- The part of an artificial little finger between knuckle and middle joint.
- Datum: knuckle axis; p toward the palm, f toward the fingertip.
- Knuckle block: 9.6 wide, with a 3 mm pin whose head is 5 across and 1.2 high. An M2 countersunk screw closes the pin's other end. Under the open finger the block's upper face slants along the line from p 4.6, f 2.2 to p -7.5, f 13.5.
- Middle joint at f 33: a lug 9.6 wide on a 3 mm pin, 16 long. The tip folds by 93 degrees toward the palm.
- A rod 2 thick crosses from p -5.5, f 5.5 to p 5.5, f 38.
- A drive link, 4 wide with an eye 4.4 across, pulls on a 2.5 mm pin, 14 long, at p 10, f 14. The link is 14 long between its pins; its far end, a fork 6 wide, has its pin at p 11, f 0 when the finger is open. In a closed grip it pulls toward the palm face with 375 N.
- A knock on the back must fold the open finger by at least 10 degrees while the link's far end stays where it is. A spring, 3.8 across and 5.5 long, brings it back.
- An open finger pushed backwards must meet a stop.
- 250 a year.

Two forks, a crossing way for the rod and a pocket closed on the palm side would need a mould with several slides. For 250 a year I print it in PA12, then tumble and lacquer it, and ream the pivot holes.

The drive pin is the hard spot. It bears on 4.7 mm of nylon on each side of the link: 375 N over 2 x 4.7 x 2.5 mm is 16 MPa. Only 2 mm of wall lie between its slot and the palm face, so I make that face nearly square there. Even so, the wall thins to about 1 mm at the pin's ends. Its strength is to be tested.

The pin sits at the lower end of a slot 2.5 mm long. On a lever of about 11 mm this lets a knock fold the finger by some 13 degrees, against the spring in its pocket above.

A deep U under the middle joint makes room for the folding tip. The knuckle fork's roof stands 0.25 mm off the block, and is the stop.

The part in CadQuery (millimetres):

```python
"""Little first segment.

The origin lies on the knuckle axis. u is the brief's p, w its f, and v runs across the finger: X = v, Y = -u, Z = w.
"""

import math
import cadquery as cq

LITTLE_FIRST = 33
DRIVE_PIN = (10, 14)
PIVOT = 3
PRINT_PLAY = 0.3
ROD_T = 2
LINK_EYE = 2.2
LINK_NECK = 4
SLOT_LEAN, SLOT_W = 7, 2.8  # the slot leans toward the back, which keeps its spring inside the palm face
LITTLE_SLOT = 2.5
LITTLE_SPRING_L = 5.5
SPRING_D = 3.8
TAIL_U = -21
HUB = 4.6
KNUCKLE_BACK = ((TAIL_U, -8), (-7.5, 13.5))
FORK_GAP, CHEEK, EAR, LUG_SWEEP = 10, 8.8, 5, 11.3
SLOT_WALL_U = 13.4
LITTLE_WALL_FULL = 6
POCKET_U = 6
MOUTH_TOP = 16.2  # above it the palm face is closed over slot and spring, for the link of a closed finger
THROAT = (5.7, 7.5, 9.8)
LITTLE_THROAT_LEAN = 31
BACK_WALL = 3.5  # it ends so far below the middle pivot
STOP_GAP = 0.25  # between the fork's roof and the knuckle block, which stops an open finger that is pushed back
PIN_HEAD_D = 5
PIN_HEAD_T = 1.2
SUNK = 2.24  # head of a countersunk screw, in diameters
SIDE = cq.Plane(origin=(0, 0, 0), xDir=(0, -1, 0), normal=(-1, 0, 0))  # sketches in (u, w)


def at(u, w, v=0):
    return v, -u, w


def outline(corners):
    """A closed outline on SIDE through corners (u, w) or (u, w, radius)."""
    points, ends = [cq.Vector(*c[:2]) for c in corners], []
    for k, corner in enumerate(corners):
        p = points[k]
        a, b = (points[k - 1] - p).normalized(), (points[(k + 1) % len(points)] - p).normalized()
        radius, half = corner[2] if len(corner) > 2 else 0, a.getAngle(b) / 2
        run = radius / math.tan(half)
        ends.append((p + a * run, p + (a + b).normalized() * (radius / math.sin(half) - radius) if radius else None, p + b * run))
    last = ends[0][0]
    sketch = cq.Workplane(SIDE).moveTo(last.x, last.y)
    for start, middle, end in ends:
        if (start - last).Length > 1e-6:
            sketch = sketch.lineTo(start.x, start.y)
        if middle is not None:
            sketch = sketch.threePointArc((middle.x, middle.y), (end.x, end.y))
        last = end
    return sketch.close()


def section(w, half, back, palm, fullness):
    """The outline across the finger at w. Fullness: 2 an ellipse, 3 full, 6 nearly square, on the palm side."""
    edges = []
    for high, power in ((-back, 4), (-palm, fullness)):
        turns = [k * math.pi / 400 for k in range(401)]
        rise = [abs(math.sin(t)) ** (2 / power) if 0 < k < 400 else 0 for k, t in enumerate(turns)]
        fine = [(half * math.copysign(abs(math.cos(t)) ** (2 / power), math.cos(t)), high * r) for t, r in zip(turns, rise)]
        run = [0]
        for a, b in zip(fine, fine[1:]):
            run.append(run[-1] + math.dist(a, b))
        points = [fine[0]]
        for k in range(1, 12):
            s = run[-1] * k / 12
            i = sum(r <= s for r in run) - 1
            share = (s - run[i]) / (run[i + 1] - run[i])
            points.append(tuple(p + (q - p) * share for p, q in zip(fine[i], fine[i + 1])))
        points.append(fine[-1])
        ways = [cq.Vector(0, math.copysign(run[-1] / 12, way * high), 0) for way in (1, -1)]
        edges.append(cq.Edge.makeSpline([cq.Vector(*p, w) for p in points], tangents=ways, parameters=list(range(13)), scale=False))
    return cq.Wire.assembleEdges(edges)


def even(rows, count):
    """Rows at even steps, on curves that pass through the given ones and never overshoot them."""
    steps = [math.hypot(b[0] - a[0], max(abs(v - u) for u, v in zip(a[1:4], b[1:4]))) for a, b in zip(rows, rows[1:])]
    rates = [[(v - u) / h for u, v in zip(a, b)] for a, b, h in zip(rows, rows[1:], steps)]
    slopes = [rates[0], *([2 * p * q / (p + q) if p * q > 0 else 0 for p, q in zip(a, b)] for a, b in zip(rates, rates[1:])), rates[-1]]
    out = []
    for i in range(count):
        s, k = i * sum(steps) / (count - 1), 0
        while k < len(steps) - 1 and s > steps[k]:
            s, k = s - steps[k], k + 1
        t, h = s / steps[k], steps[k]
        out.append([(1 + 2 * t) * (1 - t) ** 2 * a + t * (1 - t) ** 2 * h * p + t * t * (3 - 2 * t) * b + t * t * (t - 1) * h * q
                    for a, b, p, q in zip(rows[k], rows[k + 1], slopes[k], slopes[k + 1])])
    return out


def body(rows, count=20):
    """A smooth solid along Z through rows (w, half width, u of the back, u of the palm side, fullness of the palm side)."""
    return cq.Workplane(obj=cq.Solid.makeLoft([section(*r) for r in even(rows, count)]))


length = LITTLE_FIRST
slot = LITTLE_SLOT
spring = LITTLE_SPRING_L
lean = LITTLE_THROAT_LEAN
full = LITTLE_WALL_FULL

# the slot starts at the drive pin and runs along this plane's y
tilt = math.radians(SLOT_LEAN)
SLOT_PLANE = cq.Plane(origin=at(*DRIVE_PIN), xDir=(0, -math.cos(tilt), math.sin(tilt)), normal=(-1, 0, 0))


def curved_slot(width):
    """A round-ended slot of that width along an arc, which bulges by 1/24 of its length."""
    bulge, h = slot / 24, width / 2
    radius = (slot**2 / 4 + bulge**2) / (2 * bulge)
    c, s = h * (radius - bulge) / radius, h * slot / 2 / radius
    return (
        cq.Workplane(SLOT_PLANE)
        .moveTo(c, -s)
        .threePointArc((bulge + h, slot / 2), (c, slot + s))
        .threePointArc((-s, slot + c), (-c, slot - s))
        .threePointArc((bulge - h, slot / 2), (-c, s))
        .threePointArc((-s, -c), (c, -s))
        .close()
    )


rows = [(-7, CHEEK, -9, SLOT_WALL_U, full), (5, CHEEK, -9, SLOT_WALL_U, full), (17, 7.8, -9, SLOT_WALL_U, full), (length - 12, 7, -9, 12.6, 3),
        (length - 3, 8, -9, 10.6, 2.6), (length + 6, 8, -9, 10, 2.6)]
palm, top, ear = SLOT_WALL_U + 0.3, length + EAR, EAR * math.tan(math.radians(45 - lean / 2))
profile = [(-5.6, -5.6, 5.6), (5.6, -5.6, 5.6), (5.6, 1.5, 5), (4.1, 7.5, 2), (6.3, 9.8, 1.5), (palm, 10.2, 3), (palm, top - (palm - ear) / math.tan(math.radians(lean))),
           (ear, top, EAR), (-EAR, top, EAR), (-EAR, length - BACK_WALL, 0.8), (-10, length - BACK_WALL), (-10, 16), (-6.6, 11, 3), (-5.6, 1, 5)]
low, high = cq.Vector(HUB, 2.2), cq.Vector(*KNUCKLE_BACK[1])
rise = high - low
gap = cq.Vector(rise.y, -rise.x).normalized() * STOP_GAP
roof = [(low + rise * share + gap).toTuple()[:2] for share in (0.35, 1.1)]

segment = body(rows).intersect(outline(profile).extrude(CHEEK + 2, both=True))

# forks at knuckle and middle joint
segment = segment.cut(outline([(-12, -8), (7, -8), (7, 8.5), *roof, (-12, roof[1][1])]).extrude(FORK_GAP / 2, both=True))
back_wall = cq.Workplane(SIDE).center(-7 - 10 / 2, length - 15 / 2).rect(10, 15).extrude(CHEEK, both=True)
segment = segment.cut(cq.Workplane(SIDE).center(0, length).circle(LUG_SWEEP).extrude(FORK_GAP / 2, both=True).cut(back_wall))

# the U-shaped throat, into which the outer segment folds
segment = segment.cut(cq.Workplane("XZ", origin=(0, -EAR, length - THROAT[2] + THROAT[1])).ellipse(*THROAT[:2]).extrude(palm))

# the rod's way
segment = segment.cut(
    outline([(-6.8, 2), (0.5, 2), (4.5, length - 15), (6.8, length - 8), (-6.8, length - 8)]).extrude(ROD_T / 2 + 0.5, both=True)
)

# the link's pocket follows the slot, under the closed palm face
pocket = LINK_NECK / 2 + PRINT_PLAY
segment = segment.cut(curved_slot(2 * (LINK_EYE + PRINT_PLAY)).extrude(pocket, both=True))
segment = segment.cut(outline([(POCKET_U, 6), (15, 6), (15, MOUTH_TOP), (POCKET_U + 1.5, MOUTH_TOP)]).extrude(pocket, both=True))

# the curved slot that lets a knock fold the finger
segment = segment.cut(curved_slot(SLOT_W).extrude(CHEEK, both=True))

# the spring's bore
segment = segment.cut(
    cq.Workplane(cq.Plane(origin=at(*DRIVE_PIN), xDir=(1, 0, 0), normal=(0, math.sin(tilt), math.cos(tilt))))
    .workplane(offset=LINK_EYE)
    .circle(SPRING_D / 2 + 0.2)
    .extrude(spring)
)

# dimples
segment = segment.cut(cq.Workplane("XY").pushPoints([at(1.9, length - 9, k * 9.3) for k in (-1, 1)]).sphere(2.6))

# pin bores at knuckle and middle joint, with room for the knuckle pin's head and its countersunk screw
segment = segment.cut(cq.Workplane("YZ").pushPoints([(0, 0), (0, length)]).circle(PIVOT / 2).extrude(CHEEK + 0.5, both=True))
segment = segment.cut(
    cq.Workplane("YZ", origin=(CHEEK + 0.5, 0, 0)).circle((PIN_HEAD_D + 0.2) / 2).extrude(-(PIN_HEAD_T + 0.5))
)
sink = SUNK + 0.3
segment = segment.cut(
    cq.Workplane(obj=cq.Solid.makeCone(sink, PIVOT / 2, sink - PIVOT / 2, cq.Vector(-CHEEK - 0.3, 0, 0), cq.Vector(1, 0, 0)))
)

result = segment
```
